A 7.2 kg battery rides in an opening in the robot's base plate, on a tray below. It needs something over its top to keep it from jumping when the robot crosses a sill; reckon with its own weight, 71 N, upward. The battery is put in and taken out from below while your part stays in place.

Datum: the plate's top face at the middle of the opening.

- Battery: 170 mm across x, 180 mm along y, top at 97 mm. A foam pad 150 × 28 × 3 mm lies on it, centred at y = 30, and should be squeezed by about a third.
- Terminals rise 8 mm from the top beyond y = ±60.
- Plate: opening edge at x = ±86; M5 threads at x = ±101, y = 30; wheel openings from x = ±120, each with a notch in to x = ±98 between y = ±9, where a motor lead rises.
- A belt pulley turns above 129 mm.

One per robot, 300 a year, indoors but damp.

With the battery coming from below, the holder can be a fixed bridge that the pad meets as the tray is screwed up. A strip of 2 mm DC01 steel, laser-cut, bent to a hat section and zinc plated against damp, is enough.

Its underside stands 99.1 mm above the plate. The battery's top is at 97 mm, so the 3 mm pad is squeezed to 2.1 mm. That takes up the tolerance of battery and tray and keeps the pack from rattling.

The walls are 175 mm apart inside, which gives the battery 2.5 mm on each side as it rises. The strip is 30 mm wide, covers the 28 mm pad, and passes between the terminals. Each foot ends at x = 109.5 mm, short of the wheel openings and 6 mm clear of their notches in y, with one 5.5 mm hole at 101 mm. The top is at 101.1 mm, well below the pulley.

CAD program (CadQuery, mm):

```python
"""Battery strap. The plate's top is at z = 100 here, and y = 0 is the strap's middle, which is y = 30 from the brief's datum."""

import cadquery as cq

SIDES = (1, -1)
CLEAR = {2.5: 2.9, 3: 3.4, 4: 4.5, 5: 5.5, 6: 6.6}
PLATE_Z = 96
PLATE_T = 4
PLATE_TOP = PLATE_Z + PLATE_T
BATTERY, BATTERY_Z, PAD_T = (170, 180, 155), 42, 3

STRAP_SCREWS = [(s * 101, 0) for s in SIDES]
STRAP_Z = BATTERY_Z + BATTERY[2] + 0.7 * PAD_T

x, top = BATTERY[0] / 2 + 2.5, STRAP_Z
t, width = 2, 30

# Sheet of thickness t with sharp bends, centred across XZ
near = [(-x - 22, PLATE_TOP), (-x, PLATE_TOP), (-x, top), (x, top), (x, PLATE_TOP), (x + 22, PLATE_TOP)]
far = [
    (x + 22, PLATE_TOP + t),
    (x + t, PLATE_TOP + t),
    (x + t, top + t),
    (-x - t, top + t),
    (-x - t, PLATE_TOP + t),
    (-x - 22, PLATE_TOP + t),
]
part = cq.Workplane("XZ").polyline(near + far).close().extrude(width / 2, both=True)

# Inner bend radius t, outer 2 * t
for radius, levels in ((t, (top, PLATE_TOP + t)), (2 * t, (top + t, PLATE_TOP))):
    part = (
        part.edges("|Y")
        .filter(
            lambda e: abs(e.Center().x) < x + t + 1
            and any(abs(e.Center().z - z) < 0.01 for z in levels)
        )
        .fillet(radius)
    )

screw_holes = (
    cq.Workplane("XY", origin=(0, 0, PLATE_TOP))
    .pushPoints(STRAP_SCREWS)
    .circle(CLEAR[5] / 2)
    .extrude(t)
)

result = part.cut(screw_holes)
```
